At each end of a sweeping roller's hood a steel plate stops 9 mm above the floor in its middle, and 22 mm at the front and rear walls, and air leaks in below it. This part closes that gap from inside the hood, where 85 mm is free between the front and rear walls. Two M4 screws pass through the plate 32 mm above the floor, 36 mm either side of the roller's axis, into a clamp inside. The roller's spindle, with a collar 20 mm across, turns 37.5 mm above the floor and passes through the same space. As the roller wears the hood sinks, and this part has to follow by up to 6 mm at the roller's axis. The hood swings about a pivot 100 mm ahead of that axis, which makes it 8.2 mm at the rear screw and 3.8 mm at the front one. It drags on stone and tile; 100 a year, two to a robot.

Since it drags on the floor, I cut it from 2 mm EPDM sheet: 84 mm long, which leaves 0.5 mm to each wall, and 40 mm high, from the floor to well above the screws.

Three slots open at the top. The outer two are 4.5 mm wide and fit over the M4 screws; the middle one, 22 mm wide, clears the spindle's collar by 1 mm a side. All three run 9 mm below their screw or axis, so the lip can be set up by 9 mm, more than the 8.2 mm that the wear asks at the rear screw, before a slot's end touches.

Because the slots are open, a worn lip pulls out downward once the screws are slack, and the spindle stays in place. The two ends of the hood take the same piece, as it is symmetrical.

CAD program (FreeCAD, mm):

```python
"""End lip, drawn flat: x runs from the roller's axis toward the walls, y up from the floor."""

import FreeCAD as App
import Part
from FreeCAD import Vector

ROLLER_R = 40
BRISTLE_BEND = 2.5
ROLLER_Z = ROLLER_R - BRISTLE_BEND
CASING_T = 1.5
CASING_HALF = 44
LIP_H, LIP_T, LIP_Z, LIP_RISE = 40, 2, 32, 9
END_LIP = 2 * (CASING_HALF - CASING_T) - 1
END_CLAMP_SCREWS = (-36, 36)
SPINDLE_ROOM = 22
CLEAR = {3: 3.4, 4: 4.5, 5: 5.5, 6: 6.6, 8: 9}


def open_slots(width, low, row):
    """Slots that are open at the top, with their round ends about the height low."""
    r = width / 2
    slots = []
    for x in row:
        left, right = Vector(x - r, low, 0), Vector(x + r, low, 0)
        top = Vector(0, LIP_H, 0)
        end = Part.Arc(left, Vector(x, low - r, 0), right).toShape()
        sides = Part.makePolygon([right, right + top, left + top, left])
        profile = Part.Face(Part.Wire([end] + sides.Edges))
        slots.append(profile.extrude(Vector(0, 0, LIP_T)))
    return slots


length = END_LIP
screws = END_CLAMP_SCREWS
gap = 0
cuts = open_slots(SPINDLE_ROOM, ROLLER_Z - LIP_RISE, [0])

part = Part.makeBox(length, LIP_H - gap, LIP_T, Vector(-length / 2, gap, 0))
part = part.makeFillet(1, [e for e in part.Edges if e.BoundBox.ZLength > LIP_T / 2])
part = part.cut(open_slots(CLEAR[4], LIP_Z - LIP_RISE, screws) + cuts)

result = part.removeSplitter()
Part.show(result)
```
